Design the front plate of a pneumatic vane actuator (1,000 a year, IP65): it bolts the unit to a machine, closes its 8 bar chamber and holds the front shaft bearing, which passes on up to 3.9 kN across. From its rear face, a 103.95 mm barrel with its own O-ring enters 12 mm, held by six M5 x 30 screws on a 57 mm radius that reach in 10 mm; two 5 mm dowels, 14 mm apart and 37 mm above the axis, stand 5.5 mm beyond the barrel's end; a 30 x 38 x 5 U-cup seals the 30 mm shaft; and a 20 x 32 x 10 bearing, free to float, has its rear face 22 mm forward. The machine has a 40 mm recess 12 mm deep, M10 bolts on a 102 mm square put in from its far side, and flank brackets 130 mm apart, each with two M10 bolts 63 mm apart.

The plate has to be sealing wall, bearing seat and mount at once, so I cut it from one piece of 6061-T6: outline milled from plate, both sides turned, then hard anodised for the seals.

It is 130 mm square to fit the brackets and 22 mm thick, which leaves 5 mm beside each countersunk M10 flank hole. The corners lie on a 166 mm circle. The M10 corner holes are tapped right through.

A 40 mm collar, 10 mm high, centres the unit and surrounds the bearing with a 4 mm wall. The bearing's seat runs 0.6 mm past its rear face, so the outer ring can float.

The rear pocket is 104 mm across and 12 mm deep, with a cone at its mouth that lets the O-ring enter uncut. Its flat floor is the chamber's front wall. The U-cup has a 6 mm groove there, and the dowels have reamed holes 6 mm deep.

The part in CadQuery (millimetres):

```python
"""Flange. z = 0 is its rear face; z points to the rear, along the shaft's axis, and y points up."""

import math
import cadquery as cq

PITCH = {3: 0.5, 4: 0.7, 5: 0.8, 6: 1, 8: 1.25, 10: 1.5}
TAP_DRILL = {3: 2.5, 4: 3.3, 5: 4.2, 6: 5, 8: 6.8, 10: 8.5}
SINK = {3: 3.4, 4: 4.4, 5: 5.6, 6: 6.6, 8: 8.8, 10: 11}
DRILL_POINT = 140
EDGE = 0.5
FLANGE_W, FLANGE_T, FLANGE_CORNER_D = 130, 22, 166
MOUNT_THREAD, MOUNT_PITCH = 10, 102
SIDE_HOLE_PITCH, SIDE_HOLE_DEPTH = 63, 15
COLLAR_D, COLLAR_H = 40, 10
SEAM = 0.3
SPIGOT_D, SPIGOT_L = 104, 12
LEAD_IN_L, LEAD_IN = 2.2, 0.8  # where an O-ring enters
CHAMBER_FRONT_AT = -SPIGOT_L
HOUSING_SCREW = 5
HOUSING_SCREWS = 6
HOUSING_SCREW_R = 57
HOUSING_TAP_DEPTH = 12
FRONT_BEARING, FRONT_BEARING_AT, FLOAT = (20, 32, 10), -FLANGE_T - COLLAR_H, 0.6  # 3804-2RS, with two rows for blows on the shaft and the air's side thrust; its outer ring floats
CUP_OD = 38
CUP_GROOVE_L = 6
CUP_LAND = 1.5
WALL_BORE_D = 30.4
FRONT_SHOULDER_AT = FRONT_BEARING_AT + FRONT_BEARING[2]
DOWEL_D = 5
DOWEL_PITCH = 14
DOWEL_R = 37
DOWEL_PLAY = 0.04
DOWEL_HOLE_DEPTH = {"flange": 6, "barrel": 5}


def tan(degrees):
    return math.tan(math.radians(degrees))


def polar(r, angle):
    return r * math.cos(math.radians(angle)), r * math.sin(math.radians(angle))


def circle_of(r, count):
    """Evenly spaced places that straddle the top."""
    return [polar(r, 90 + (k + 0.5) * 360 / count) for k in range(count)]


def dowel_places():
    return [(side * DOWEL_PITCH / 2, DOWEL_R) for side in (-1, 1)]


def revolved(points):
    return cq.Workplane("XZ").polyline(points).close().revolve(360, (0, 0), (0, 1))


def drilled(mouth, d, depth):
    """A blind hole with the drill's point, down from the origin; the mouth is the half section of its wider part."""
    return revolved([(0, 0), *mouth, (d / 2, mouth[-1][1]), (d / 2, -depth), (0, -depth - d / 2 / tan(DRILL_POINT / 2))])


def reamed(d, depth):
    return drilled([(d / 2, 0), (d / 2, -depth)], round(d) - 0.2, depth + 0.6)


def drill_depth(thread, depth):
    return depth + 2 * PITCH[thread]


def tapped(thread, depth):
    sink = SINK[thread]
    mouth = [(sink / 2, 0), (thread / 2, -(sink - thread) / 2), (thread / 2, -depth)]
    return drilled(mouth, TAP_DRILL[thread], drill_depth(thread, depth))


def holes(plane, places, hole):
    """The hole at each place on the plane."""
    return cq.Workplane(plane).pushPoints(places).eachpoint(lambda loc: hole.val().moved(loc), True)


def flange_bore():
    seat_end, cup_end, collar_end = FRONT_SHOULDER_AT + FLOAT, CHAMBER_FRONT_AT - CUP_LAND, -FLANGE_T - COLLAR_H
    seat_r, wall_r, cup_r = FRONT_BEARING[1] / 2, WALL_BORE_D / 2, CUP_OD / 2
    return revolved([
        (0, collar_end), (seat_r + EDGE, collar_end), (seat_r, collar_end + EDGE), (seat_r, seat_end), (wall_r, seat_end),
        (wall_r, cup_end - CUP_GROOVE_L), (cup_r, cup_end - CUP_GROOVE_L), (cup_r, cup_end), (wall_r, cup_end),
        (wall_r, CHAMBER_FRONT_AT - SEAM), (wall_r + SEAM, CHAMBER_FRONT_AT),
        (SPIGOT_D / 2, CHAMBER_FRONT_AT), (SPIGOT_D / 2, -LEAD_IN_L), (SPIGOT_D / 2 + LEAD_IN, 0), (0, 0),
    ])


rear = cq.Plane(origin=(0, 0, 0), xDir=(1, 0, 0), normal=(0, 0, 1))
front = cq.Plane(origin=(0, 0, -FLANGE_T), xDir=(1, 0, 0), normal=(0, 0, -1))

collar = cq.Workplane(front).circle(COLLAR_D / 2).extrude(COLLAR_H).faces("<Z").edges().chamfer(EDGE)

flange = (
    cq.Workplane(rear)
    .rect(FLANGE_W, FLANGE_W)
    .extrude(-FLANGE_T)
    .intersect(cq.Workplane(rear).circle(FLANGE_CORNER_D / 2).extrude(-FLANGE_T))
    .faces("|Z")
    .edges()
    .chamfer(EDGE)
    .union(collar)
    .cut(flange_bore())
)

for face in (rear, front):
    flange = (
        flange.copyWorkplane(cq.Workplane(face))
        .rarray(MOUNT_PITCH, MOUNT_PITCH, 2, 2)
        .cskHole(MOUNT_THREAD, SINK[MOUNT_THREAD], 90)
    )

for side in (-1, 1):
    side_plane = cq.Plane(origin=(side * FLANGE_W / 2, 0, -FLANGE_T / 2), xDir=(0, 1, 0), normal=(side, 0, 0))
    side_places = [(up * SIDE_HOLE_PITCH / 2, 0) for up in (-1, 1)]
    flange = flange.cut(holes(side_plane, side_places, tapped(MOUNT_THREAD, SIDE_HOLE_DEPTH)))

flange = flange.cut(holes(rear, circle_of(HOUSING_SCREW_R, HOUSING_SCREWS), tapped(HOUSING_SCREW, HOUSING_TAP_DEPTH)))

chamber_front = cq.Plane(origin=(0, 0, CHAMBER_FRONT_AT), xDir=(1, 0, 0), normal=(0, 0, 1))
flange = flange.cut(holes(chamber_front, dowel_places(), reamed(DOWEL_D + DOWEL_PLAY, DOWEL_HOLE_DEPTH["flange"])))

result = flange
```
